Please design the body of a watertight electronics box for an underwater vehicle, working at 10 m. A separate lid closes it. Datum: middle of the underside, y aft, z up, mm.

It stands on a plate with M4 screws coming up at (±53, ±93), in a slot 126 wide. The lid's rim is at z = 82, with M4 screws at (±53, ±93) and M3 at (±56, 0), on a 2.5 mm O-ring cord. Inside, a tray lies on the floor under four M3 posts at (±38, −80) and (±38, −2) that carry boards 90 wide; equipment and wiring need about 92 × 179 × 70.

Through the aft wall: two M16 connectors at x = ±24, z = 64, stems 14 long with 2.8 mm nuts inside; a tether fitting at x = 0, z = 36, pilot 20.5 with a 17 × 2 O-ring in a 17.4 groove; two M10 fittings at x = ±27, z = 30.

About 9 W of heat. One only. Students should see a leak without opening it.

Seeing a leak means a clear box, and a single one doesn't justify a mould. I mill it from a polycarbonate block and polish it. There are no glued joints to leak.

The outside is 120 × 200 × 82 mm and the cavity 94 × 180 × 72 mm. The floor is 10 mm: at 10 m, 0.1 MPa across 94 mm gives about 0.6 × 0.1 × 9.4² = 5.3 MPa. The aft wall is also 10 mm, which leaves the 14 mm connector stems enough thread for their nuts. The long walls are 13 mm, because their rim must hold the seal groove and the M3 inserts side by side.

The groove is 1.9 mm deep, so the 2.5 mm cord is squeezed by 24%. It follows the cavity's 12 mm corners, with all lid screws outside it. Screws that come and go use brass inserts. The mounting holes below are blind, in the solid corners. The tether's hole is 20.6 mm with a chamfer, so its O-ring enters uncut. The two M16 connector holes are 16.2 mm, because 16.0 mm would leave the stems' threads only about 0.03 mm, and they could bind.

CAD program (OpenSCAD, mm):

```openscad
// Housing.

$fn = 96;
eps = 0.01;

SIDES = [-1, 1];  // starboard, port
PITCH = [[3, 0.5], [4, 0.7], [5, 0.8], [6, 1]];
NUT_D = 4;  // M3 heat-set inserts
NUT_L = 6;
FLOOR_NUT_L = 4;
M4_NUT_D = 5;
M4_NUT_L = 8;
EDGE_TAP = 14;
BOX_W = 120;
BOX_L = 200;
BOX_H = 82;
BOX_WALL = 10;
BOX_SIDE = 13;
BOX_CORNER = 6;
BOX_INNER = 12;
BOX_CORNERS = [for (sx = SIDES, sy = SIDES) [sx * (BOX_W / 2 - 7), sy * (BOX_L / 2 - 7)]];
BOX_MIDDLES = [for (s = SIDES) [s * (BOX_W / 2 - 4), 0]];  // these screws keep the lid's long sides down on the seal
RING_LEAD_IN = 1;  // the chamfer of a bore that an O-ring enters
LID_GROOVE = 3.3;
LID_GROOVE_W = 3.4;
LID_GROOVE_DEPTH = 1.9;
PENETRATOR_Z = 36;
PENETRATOR_SEAT = 20.6;
BULKHEADS = [for (s = SIDES) [s * 24, 64]];
BULKHEAD_HOLE = 16.2;  // the M16 stems are pushed through and held by nuts
PORTS = [for (s = SIDES) [s * 27, 30]];
PORT_HOLE = 10.2;
BOARD_Y = -41;
BOARD_HOLES = [for (sx = SIDES, sy = SIDES) [sx * 38, sy * 39]];
POST_HOLES = [for (p = BOARD_HOLES) [p.x, BOARD_Y + p.y]];

module rounded_rectangle(w, l, r) {
    offset(r = r) square([w - 2 * r, l - 2 * r], center = true);
}

// A blind tapped hole down from z = 0; the drill goes three pitches further.
module tapped(m, depth) {
    pitch = lookup(m, PITCH);
    core = m - pitch;
    bottom = depth + 3 * pitch;
    rotate_extrude()
        polygon([
            [0, eps], [m / 2, eps], [m / 2, -depth], [core / 2, -depth],
            [core / 2, -bottom], [0, -bottom - 0.3 * core]
        ]);
}

// A plain hole down from z = 0.
module hole(d, depth) {
    translate([0, 0, -depth]) cylinder(d = d, h = depth + eps);
}

// The housing's cavity in plan, grown all round.
module cavity(grow) {
    rounded_rectangle(
        BOX_W - 2 * BOX_SIDE + 2 * grow,
        BOX_L - 2 * BOX_WALL + 2 * grow,
        BOX_INNER + grow
    );
}

// A place on the outside of the housing's aft wall, in the housing's coordinates.
module aft_wall(x, z) {
    translate([x, BOX_L / 2, z]) rotate([-90, 0, 0]) children();
}

module lid_groove() {
    translate([0, 0, BOX_H - LID_GROOVE_DEPTH])
        linear_extrude(LID_GROOVE_DEPTH + eps)
            difference() {
                cavity(LID_GROOVE + LID_GROOVE_W / 2);
                cavity(LID_GROOVE - LID_GROOVE_W / 2);
            }
}

module penetrator_hole() {
    hole(PENETRATOR_SEAT, BOX_WALL + 2);
    translate([0, 0, -RING_LEAD_IN - eps])
        cylinder(
            r1 = PENETRATOR_SEAT / 2 - eps,
            r2 = PENETRATOR_SEAT / 2 + RING_LEAD_IN + eps,
            h = RING_LEAD_IN + 2 * eps
        );
}

difference() {
    linear_extrude(BOX_H) rounded_rectangle(BOX_W, BOX_L, BOX_CORNER);

    translate([0, 0, BOX_WALL]) linear_extrude(BOX_H) cavity(0);
    lid_groove();

    for (p = BOX_CORNERS) {
        translate([p.x, p.y, 0]) rotate([180, 0, 0]) tapped(4, EDGE_TAP);
        translate([p.x, p.y, BOX_H]) hole(M4_NUT_D, M4_NUT_L + 1);
    }
    for (p = BOX_MIDDLES)
        translate([p.x, p.y, BOX_H]) hole(NUT_D, NUT_L + 1);
    for (p = POST_HOLES)
        translate([p.x, p.y, BOX_WALL]) hole(NUT_D, FLOOR_NUT_L + 1);

    for (p = BULKHEADS)
        aft_wall(p[0], p[1]) hole(BULKHEAD_HOLE, BOX_WALL + 2);
    for (p = PORTS)
        aft_wall(p[0], p[1]) hole(PORT_HOLE, BOX_WALL + 2);
    aft_wall(0, PENETRATOR_Z) penetrator_hole();
}
```
